Track wheels of moulded nylon need a bearing seat that stays tight when the nylon takes up water. This part is that seat, held inside the hub. Datum: the wheel's mid-plane, plus toward the open side.
- Bearing: 47 mm outside, 14 mm wide, from -7 to +7 mm, pressed in from the plus side. Its outer ring turns with the wheel.
- At -7 mm the hub's nylon closes over this part's end in a lip, 41 mm across inside, which stops the bearing.
- On one wheel in three, a standard circlip for a 47 mm bore, 1.75 mm thick, holds the bearing at +7 mm.
- On the others, a cap's skirt, 46.4 mm across, reaches in to +7.2 mm instead.
- The hub's open face is at +14 mm. Screw bosses, 7.4 mm across, stand on a 62 mm circle round the seat.
- Radial load 2,100 N, in mud and rain.
- 9,000 a year, for 30 wheels a machine.

Steel does not swell, so the press fit is cut in steel and the nylon only has to hold the ring and, with its lip, stop the bearing at -7 mm. The bore therefore needs no shoulder. The bore is 46.98 mm, a light press on the 47 mm bearing, whose outer ring turns under the load and would creep in a loose seat.

The outside is 53 mm, just within the screw bosses. That leaves a 3 mm wall, and 1.75 mm under the circlip groove. The groove is 49.5 mm across and 1.85 mm wide and starts where the bearing ends. All liners have it, so there is one part for every wheel. The ring runs on to +11 mm to back the groove up, and a 0.5 mm chamfer leads the bearing in.

It is turned from S355 tube, which wastes little metal, with bore and groove cut in one chucking so that they run true. The outside is knurled, to lock it in the moulding. Zinc keeps rust off, but the bore stays bare to keep its size.

The part in CadQuery (millimetres):

```python
"""Wheel liner. Knurled outside. It keeps the bearing's press fit when the nylon swells, and has the circlip's groove."""

import cadquery as cq

BEARING_D = 47
BEARING_W = 14
SEAT_D = BEARING_D - 0.02
LINER_D, LINER_L = 53, 18  # the steel seat that a wheel is moulded round
CLIP_GROOVE_D = 49.5
CLIP_GROOVE_W = 1.85
EDGE = 0.5

LINER_TOP = LINER_L - BEARING_W / 2

seat, groove, half = SEAT_D / 2, CLIP_GROOVE_D / 2, BEARING_W / 2

# The outline (radius, z) of a round piece.
liner = (
    cq.Workplane("XZ")
    .polyline([
        (seat, -half), (LINER_D / 2, -half), (LINER_D / 2, LINER_TOP), (seat + EDGE, LINER_TOP), (seat, LINER_TOP - EDGE),
        (seat, half + CLIP_GROOVE_W), (groove, half + CLIP_GROOVE_W), (groove, half), (seat, half),
    ])
    .close()
    .revolve(360, (0, 0, 0), (0, 1, 0))
)

result = liner
```
